- Carries the gearmotor and the bearing fork of a dummy's right arm. Datum: the middle of the shoulder; x toward the figure's middle, y rearward, z up.
- It hangs on the front face, y = 35.5, of a 25 mm square bar centred on z = -34.5, by M6 bolts at x = 58 and 133.
- Gearmotor behind it: shaft at x 91.4, z -85.3; boss 22 across; three M6 screws on a 50.8 circle, one straight above the shaft.
- A guard in front has two M4 screws, 36 apart, 62 below the motor's shaft.
- The fork, a 4 mm plate across x 18 to 22, meets it from z -105 to -37, with a slot 28.4 × 4.4 centred on y 33.5, z -71.
- A 50 N knock may hit the arm 564 from the shoulder.
- Outdoors, under the dummy's cloth jacket: damp, and wet when rain soaks through; 600 a year.

Everything lies in one plane except the fork, so this is a flat blank of 4 mm S355, about 126 × 132, laser-cut. A tab 28 × 4 goes into the fork's slot and locates it for welding; the pair is then zinc-plated.

A fore-and-aft knock bends the plate about the weld: 50 × 0.586 = 29 N m on a section 68 × 4, which is 162 MPa on average. Peaks are higher. I estimate them at about the 355 MPa yield, so there is no margin, and a test must confirm it.

The boss hole is 22.5, to centre the motor. The guard's holes are tapped M4 in the plate, 7 above its lower edge, so no nuts are needed behind it. The free corners are rounded R4.

CAD program (CadQuery, mm):

```python
"""Right motor plate. About the right shoulder's middle; it hangs on the shoulder bar's front face, with the motor behind it."""

import math
import cadquery as cq

M6_HOLE = 6.6
FIGURE_Y = 150  # the figure's middle plane
TUBE = 25
SHOULDER_Z = 1685
PLATE_T = 4
BAR_FRONT = FIGURE_Y + 35.5  # front face of the shoulder bar
CRANK = 35
CENTRES = 125
LEVER_EYE = 18
BLOCK_H = 18
MOTOR_PCD = 50.8
MOTOR_BOSS = 22
MOTOR_SEAT = 34  # half the plate's width round a motor
GUARD_T = 2
GUARD_FOOT = 17
GUARD_SCREWS = 36
GUARD_REACH = CRANK + LEVER_EYE / 2 + 6
RIGHT_X = -170
RIGHT_DIP = 43
RIGHT_BOLTS = (-112, -37)
FORK_WELD = (-105, -37)
FORK_TAB = 28
BAR_Z = SHOULDER_Z - BLOCK_H - PLATE_T - TUBE / 2
MOTOR_SCREWS = [(MOTOR_PCD / 2 * math.cos(a), MOTOR_PCD / 2 * math.sin(a)) for a in (math.radians(120 * k) for k in range(3))]
GUARD_SPOTS = [(-GUARD_REACH - GUARD_T - GUARD_FOOT + 7, k * GUARD_SCREWS / 2) for k in (-1, 1)]
PLATE_END = GUARD_REACH + GUARD_T + GUARD_FOOT  # below the motor's shaft


def motor_holes(place):
    return (
        cq.Workplane(place)
        .circle(MOTOR_BOSS / 2 + 0.25)  # the pilot for the gearbox's boss
        .pushPoints(MOTOR_SCREWS)
        .circle(M6_HOLE / 2)
        .pushPoints(GUARD_SPOTS)
        .circle(2)  # M4
        .extrude(6, both=True)
    )


PLATE_BACK = BAR_FRONT - FIGURE_Y  # of the right motor plate, from the middle plane
TAB_Z = sum(FORK_WELD) / 2

dip = math.radians(RIGHT_DIP)
motor = cq.Vector(CENTRES * math.cos(dip), PLATE_BACK, -CENTRES * math.sin(dip))
place = cq.Plane(origin=motor, xDir=(0, 0, 1), normal=(0, -1, 0))  # the motor's can hangs down
bar, (low, high) = BAR_Z - SHOULDER_Z, FORK_WELD
start, notch, end = BLOCK_H + PLATE_T, RIGHT_BOLTS[0] - RIGHT_X - 11, RIGHT_BOLTS[1] - RIGHT_X + 11

back = cq.Workplane("XZ", origin=(0, PLATE_BACK, 0))
tab = back.center(start - PLATE_T / 2, TAB_Z).rect(PLATE_T, FORK_TAB).extrude(PLATE_T)
bolts = (
    cq.Workplane("XZ", origin=(0, PLATE_BACK, 0))
    .pushPoints([(x - RIGHT_X, bar) for x in RIGHT_BOLTS])
    .circle(M6_HOLE / 2)
    .extrude(6, both=True)
)
plate = (
    cq.Workplane("XZ", origin=(0, PLATE_BACK, 0))
    .polyline([
        (start, low),
        (motor.x - MOTOR_SEAT, motor.z - PLATE_END),
        (motor.x + MOTOR_SEAT, motor.z - PLATE_END),
        (end, bar - TUBE),
        (end, bar + TUBE / 2),
        (notch, bar + TUBE / 2),
        (notch, high),
        (start, high),
    ])
    .close()
    .extrude(PLATE_T)
    .edges("|Y")
    .filter(lambda e: e.Center().x > start + 0.1)
    .fillet(4)
    .union(tab)
    .cut(bolts)
    .cut(motor_holes(place))
)

result = plate
```
